On the control panel of a bench machine, the area round the keys and the display needs a clean cover that hides the fixings beneath it. Datum: the middle key; x right, y up, in mm.

Five round key caps, 10 mm across, stand at x = −30, −15, 0, 15 and 30 and move in and out by hand. The display's lens, 57.8 by 13.8 mm, is centred at (0, 16) and stands 0.8 mm above the panel's flat metal face. Four flush 4.2 mm standoff ends at (±37, 8.5 and 26.5) must disappear.

Keep clear of the lamp openings, whose upper edge is at y = −10.5, and of a screw head whose left edge is at x = 44 near the upper right corner. Fingers carry adhesive and wiping solvent to it. The panel must not need further holes. Make 200 a year.

The lens stands 0.8 mm proud, so a 1 mm sheet brings the surface 0.2 mm above it and protects its edge. I take grey acrylic, laser cut, with adhesive film on its back: the panel needs no more holes, and the cut edge needs no polishing. But the laser leaves that edge stressed, and even isopropyl alcohol from a finger can then crack it, so the cut sheets must be annealed at 80 °C for two hours and cooled slowly. Acrylic can craze under strong solvents, so the cleaning instructions should name a mild one.

The size follows from what must be hidden. At 86 by 38 mm the sheet runs 3.9 mm past the standoff ends at the sides and 1.9 mm past them at the top, and stops 1 mm short of the screw head. Its lower edge is 3 mm above the lamps.

The key holes are 11.2 mm and the window 59 by 15 mm. That leaves 0.6 mm round caps and lens, so a fascia stuck on slightly askew still doesn't rub a key.

The part in build123d (millimetres):

```python
"""Fascia. The origin is the centre of the sheet's back, 11.5 mm above the middle key; z points out of the panel.

FASCIA_AT, WINDOW_AT and KEYS are places on the whole panel, where the middle key is at (68, 35.5).
"""

from build123d import *

FASCIA_AT, FASCIA_SIZE, FASCIA_T = (68, 47), (86, 38), 1
WINDOW_AT, WINDOW_SIZE = (68, 51.5), (59, 15)
KEYS, KEY_HOLE = [(38 + 15 * k, 35.5) for k in range(5)], 11.2

with BuildPart() as part:
    with BuildSketch():
        RectangleRounded(*FASCIA_SIZE, 1.5)
        with Locations(*[Vector(p) - Vector(FASCIA_AT) for p in KEYS]):
            Circle(KEY_HOLE / 2, mode=Mode.SUBTRACT)
        with Locations(Vector(WINDOW_AT) - Vector(FASCIA_AT)):
            RectangleRounded(*WINDOW_SIZE, 1, mode=Mode.SUBTRACT)
    extrude(amount=FASCIA_T)

result = part.part
```
